- Closes a cable box under the tail of an industrial robot, and is taken off for service.
- The box's rim is 150 x 120 mm with 8 mm corners. It has four M4 threads, 10 deep, at the corners of a 135 x 105 rectangle centred on the rim.
- A 3 mm foam cord lies in a rebate 2 mm deep inside the rim. Squeezed flush, it pushes back with about 0.1 N per mm (estimate).
- Nothing in the box stands above the rim.
- Cardboard dust, 5 to 40 °C; no load but the cord's.
- Needed: 120 a year.

The lid only has to keep the cord squeezed between screws 135 mm apart. A flat plate does that, so there is nothing to bend or mill: it is laser-cut from 2 mm aluminium 6061-T6, the holes with it.

Taken as a strip 120 wide under two runs of cord, it bows 5 × 0.2 × 135⁴ / (384 × 69,000 × 80) = 0.16 mm, against 1 mm of squeeze. A 1 mm sheet is an eighth as stiff: it would bow until the cord had lost over half its squeeze.

The outline follows the rim, corners included, so no edge sticks out to catch a sleeve. Holes of 4.5 mm leave the M4 screws some play and 5 mm of metal to the edge. The edges are tumbled and the lid is powder-coated black.

The part in build123d (millimetres):

```python
"""Box lid."""

import math
from functools import cache
from typing import NamedTuple
from build123d import *

class Holes(NamedTuple):
    """Like holes in one face, whose normal points out of the metal. kind: "clear", "blind", "reamed", "tap" or "tap through"."""
    face: Plane
    spots: list
    d: float
    depth: float
    kind: str = "clear"
    sink: tuple = (0, 0)  # counterbore: diameter, depth
    drilled: float = 0  # the drill's depth, if it isn't the usual one
    fine: float = 0  # the thread's pitch, if it isn't the coarse one

    @property
    def pitch(self):
        return self.fine or PITCH.get(self.d, 0)


def grid_of(xs, ys):
    return [(x, y) for x in xs for y in ys]


def both(v):
    return (-v, v)


def facing(way, x=0.0, y=0.0, z=0.0):
    """The plane through a point that looks that way. Right is -y."""
    normal, across = {"up": ((0, 0, 1), (1, 0, 0)), "down": ((0, 0, -1), (1, 0, 0)), "right": ((0, -1, 0), (1, 0, 0)), "left": ((0, 1, 0), (1, 0, 0)),
                      "front": ((1, 0, 0), (0, 1, 0)), "rear": ((-1, 0, 0), (0, -1, 0))}[way]
    return Plane((x, y, z), across, normal)


PITCH = {3: 0.5, 4: 0.7, 5: 0.8, 6: 1, 8: 1.25, 10: 1.5, 12: 1.75, 16: 2, 20: 2.5, 24: 3}
CLEAR = {3: 3.4, 4: 4.5, 5: 5.5, 6: 6.6, 8: 9, 10: 11, 12: 13.5, 16: 17.5, 20: 22, 24: 26}
DRILL_POINT = 118
BOX = (150, 120, 76, 5)  # length, width, height, wall


def outline(points):
    """The face within corners (x, y) or (x, y, radius)."""
    corners, path = [Vector(p[0], p[1]) for p in points], []
    for k, p in enumerate(points):
        here = corners[k]
        back, on = (corners[k - 1] - here).normalized(), (corners[(k + 1) % len(points)] - here).normalized()
        if len(p) > 2 and p[2]:
            half = math.acos(back.dot(on)) / 2
            path.append((here + back * (p[2] / math.tan(half)), here + (back + on).normalized() * (p[2] / math.sin(half) - p[2]), here + on * (p[2] / math.tan(half))))
        else:
            path.append((here,))
    edges = []
    for before, turn in zip([path[-1], *path], path):
        if (before[-1] - turn[0]).length > 1e-6:
            edges.append(Edge.make_line(before[-1], turn[0]))
        if len(turn) > 1:
            edges.append(Edge.make_three_point_arc(*turn))
    face = Face(Wire(edges))
    return face if face.normal_at().Z > 0 else -face


def oblong(width, height, radius=0, at=(0, 0)):
    return [(at[0] + x * width / 2, at[1] + y * height / 2, radius) for x, y in ((-1, -1), (1, -1), (1, 1), (-1, 1))]


def turned(profile, on=Plane.XY):
    """Corners (radius, height) revolved about a plane's normal."""
    return Solid.revolve(on * (Plane.XZ * outline(profile)), 360, Axis(on.origin, on.z_dir))


def drill_depth(holes):
    """How far the drill's full diameter goes."""
    return holes.drilled or holes.depth + {"tap": 2.5 * holes.pitch, "reamed": 1}.get(holes.kind, 0)


def drill(*groups):
    """Cuts groups of holes in the part that is being built."""
    for g in groups:
        core = {"tap": g.d - g.pitch, "reamed": g.d - 0.3}.get(g.kind, g.d) / 2
        mouth = [(0, 6), (g.sink[0] / 2, 6), (g.sink[0] / 2, -g.sink[1]), (g.d / 2, -g.sink[1])] if g.sink[0] else [(0, 1), (g.d / 2, 1)]
        point = core / math.tan(math.radians(DRILL_POINT / 2)) * (g.kind in ("tap", "blind", "reamed"))
        tool = turned(list(dict.fromkeys([*mouth, (g.d / 2, -g.depth), (core, -g.depth), (core, -drill_depth(g)), (0, -drill_depth(g) - point)])))
        with Locations(g.face), Locations(*g.spots):
            add(tool, mode=Mode.SUBTRACT)


BOX_LID_SPOTS = grid_of(both(BOX[0] / 2 - 7.5), both(BOX[1] / 2 - 7.5))
BOX_LID_HOLES = Holes(facing("up", z=2), BOX_LID_SPOTS, CLEAR[4], 2)


@cache
def make_box_lid():
    with BuildPart() as part:
        extrude(outline(oblong(*BOX[:2], 8)), BOX_LID_HOLES.depth)
        drill(BOX_LID_HOLES)
    return part.part


result = make_box_lid()
```
